An upright post beside a welding table carries two screens. This part fixes the post to the table. Datum: the post's axis on the table's surface.

- Post: 40 x 40 mm aluminium profile with a slot 8.2 mm wide in each face and an M8 thread up its core.
- Table: flat plate with M6 threads 33 mm in front of and behind the axis. Its edge is 32 mm to the right.
- Screens and brackets: 6.5 kg, about 160 mm from the axis.
- Someone turning a screen may push with 50 N, 420 mm from the axis. The post must not twist.
- The post is fitted to this part first, and both are then screwed down from above.
- Quantity: 200 a year.

One M8 screw up the core holds the post down but lets it turn. The push makes 50 x 0.42 = 21 N m, and friction under a single screw is a poor thing to trust with that. So two 8 mm dowels, pressed into the foot 16 mm in front of and behind the axis, stand up in the post's own slots. Each takes about 660 N, which is 13 MPa in shear. The slots are 0.2 mm wider than the dowels, which leaves a play of 0.36 degrees each way. The tight screw holds the post within that play by friction alone. A push that overcomes the friction can shift the screen's edge 2.6 mm from the middle before the dowels stop it. The post must not twist, so as drawn this need is not surely met. The 0.1 mm gap on each side of the dowels must be filled with epoxy when the post is fitted, and the epoxy must set with the screw tight before anyone turns a screen.

The foot is a 6061 plate of 60 x 90 x 10 mm, milled and anodised. Its 60 mm width stays 2 mm inside the table's edge. The M8 head is countersunk from below, 4.5 mm deep, so the foot lies flat. The M6 screws sit 13 mm outside the post's faces, where a key reaches them from above.

CAD program (CadQuery, mm):

```python
"""Post foot."""

import cadquery as cq

SIDES = (-1, 1)
CLEARANCE = {3: 3.4, 4: 4.5, 5: 5.5, 6: 6.6, 8: 9}
LEAD_IN = 0.5
# both dowels sit in round holes
STAND_FOOT, STAND_SCREW = (60, 90, 10), 33
STAND_KEY = 16

result = (
    cq.Workplane("XY")
    .box(*STAND_FOOT, centered=(True, True, False))
    .faces("<Z")
    .workplane(origin=(0, 0, 0))
    .cskHole(CLEARANCE[8], 2.24 * 8, 90)  # for ISO 10642 heads
    .faces(">Z")
    .workplane(origin=(0, 0, 0))
    .pushPoints([(0, s * STAND_SCREW) for s in SIDES])
    .hole(CLEARANCE[6])
    .faces(">Z")
    .workplane(origin=(0, 0, 0))
    .pushPoints([(0, s * STAND_KEY) for s in SIDES])
    .cskHole(8, 8 + 2 * LEAD_IN, 90)  # H7, with a lead-in
)
```
